- Holds the battery of a spraying drone, which is dropped in from above many times a day.
- Pack: 240 wide, 136 deep, 280 mm high, 10 kg, stiff case with its lower edges chamfered 4 mm.
- Datum: the middle of the pack's underside.
- Frame beams stand either side, inner faces at ±135 mm, from 170 to 210 mm above the datum. Each has two M4 threads at 190 mm height, ±42 mm fore and aft. The same screws hold a plastic guide inside the cradle's wall, which locates the pack's upper part.
- Ahead, a tank's wall lies 91 mm from the datum.
- A 3 g landing presses down with 294 N.
- The operator often lowers the pack slightly tilted. Rain and spray must drain away.
- 300 a year.

The pack needs a hanging floor, two side walls up to the beams, and something low down to stop it sliding fore and aft. One laser-cut blank of 2 mm 5052-H32 gives all of it with bends, and this alloy bends without cracking.

The walls lie flat on the beams, 266 mm apart inside, and rise 206 mm, past the screws. Front and rear lips stand 20 mm high and 140 mm apart, 2 mm clear of the pack on each side. Above that they flare out by 30° for 20 mm, so a tilted pack finds its way in; the front flare still clears the tank by about 9 mm.

Windows in floor and walls save mass and drain water, and leave bars at least 20 mm wide. The stiff pack bears near the walls, where the floor keeps its full 128 mm width: 147 N at 17 mm is 2.5 N m on 85 mm³, or 29 MPa. The same moment runs on through the floor between the pack's edges. It is worst at the window's ends, just outside the lips, where two flat 20 mm bars are left: 27 mm³, or up to 94 MPa, about half the alloy's yield of some 190 MPa. Each screw carries 74 N.

The part in CadQuery (millimetres):

```python
"""Battery cradle."""

import math

import cadquery as cq

SIDES = (-1, 1)
CLEAR = {3: 3.4, 4: 4.5, 5: 5.5, 6: 6.6}
BEAM_X = 150
BEAM_W = 30
BEAM_IN = BEAM_X - BEAM_W / 2
BATTERY = (240, 136, 280)
BATTERY_Z = -190
SHEET_T, SHEET_R, SHEET_CORNER = 2, 2, 4
CRADLE_W, CRADLE_TOP, CRADLE_BAR, CRADLE_LIP = 128, 16, 20, (180, 20)
FLARE, FLARE_SLOPE = 20, 30  # the lips open out, and lead a tilted battery home
GUIDE_SCREW_Y = 42


def channel(plane, width, height):
    """The section of a bent U whose inside floor lies at 0."""
    inside, outside = width / 2, width / 2 + SHEET_T
    flat = inside - SHEET_R
    r_in, r_out = SHEET_R, SHEET_R + SHEET_T
    return (
        cq.Workplane(plane)
        .moveTo(-outside, height)
        .lineTo(-outside, SHEET_R)
        .tangentArcPoint((r_out, -r_out))
        .lineTo(flat, -SHEET_T)
        .tangentArcPoint((r_out, r_out))
        .lineTo(outside, height)
        .lineTo(inside, height)
        .lineTo(inside, SHEET_R)
        .tangentArcPoint((-r_in, -r_in))
        .lineTo(-flat, 0)
        .tangentArcPoint((-r_in, r_in))
        .lineTo(-inside, height)
        .close()
    )


CRADLE_H, CRADLE_SPAN, CRADLE_BAY = CRADLE_TOP - BATTERY_Z, 2 * (BEAM_IN - SHEET_T), BATTERY[1] + 2 * SHEET_R
CRADLE_WINDOW = (CRADLE_W - 2 * CRADLE_BAR, CRADLE_H - 3 * CRADLE_BAR)
CRADLE_FLOOR_WINDOW = (CRADLE_SPAN - 4 * CRADLE_BAR, CRADLE_W - 2 * CRADLE_BAR)


def lip_flare():
    length, height = CRADLE_LIP
    radius = SHEET_R + SHEET_T / 2
    bend_y = CRADLE_BAY / 2 + SHEET_T + SHEET_R
    sin, cos = math.sin(math.radians(FLARE_SLOPE)), math.cos(math.radians(FLARE_SLOPE))
    bend = (
        cq.Workplane("XY", origin=(0, bend_y - radius, height))
        .rect(length, SHEET_T)
        .revolve(FLARE_SLOPE, (0, radius, 0), (-1, radius, 0))
    )
    slope = cq.Plane(
        origin=(0, bend_y - radius * cos, height + radius * sin),
        xDir=(1, 0, 0),
        normal=(0, sin, cos),
    )
    return bend.union(cq.Workplane(slope).rect(length, SHEET_T).extrude(FLARE))


flare = lip_flare()
window = (
    cq.Workplane("XY")
    .box(2 * BEAM_X, *CRADLE_WINDOW)
    .edges("|X")
    .fillet(2 * SHEET_CORNER)
    .translate((0, 0, CRADLE_BAR + CRADLE_WINDOW[1] / 2))
)
guide_holes = (
    cq.Workplane("YZ")
    .pushPoints([(side * GUIDE_SCREW_Y, -BATTERY_Z) for side in SIDES])
    .circle(CLEAR[4] / 2)
    .extrude(BEAM_X, both=True)
)
floor_window = (
    cq.Workplane("XY")
    .rect(*CRADLE_FLOOR_WINDOW)
    .extrude(-SHEET_T)
    .edges("|Z")
    .fillet(2 * SHEET_CORNER)
)
cradle = (
    channel("XZ", CRADLE_SPAN, CRADLE_H)
    .extrude(CRADLE_W / 2, both=True)
    .union(channel("YZ", CRADLE_BAY, CRADLE_LIP[1]).extrude(CRADLE_LIP[0] / 2, both=True))
    .union(flare)
    .union(flare.rotate((0, 0, 0), (0, 0, 1), 180))
    .cut(window)
    .cut(guide_holes)
    .cut(floor_window)
)

result = cradle
```
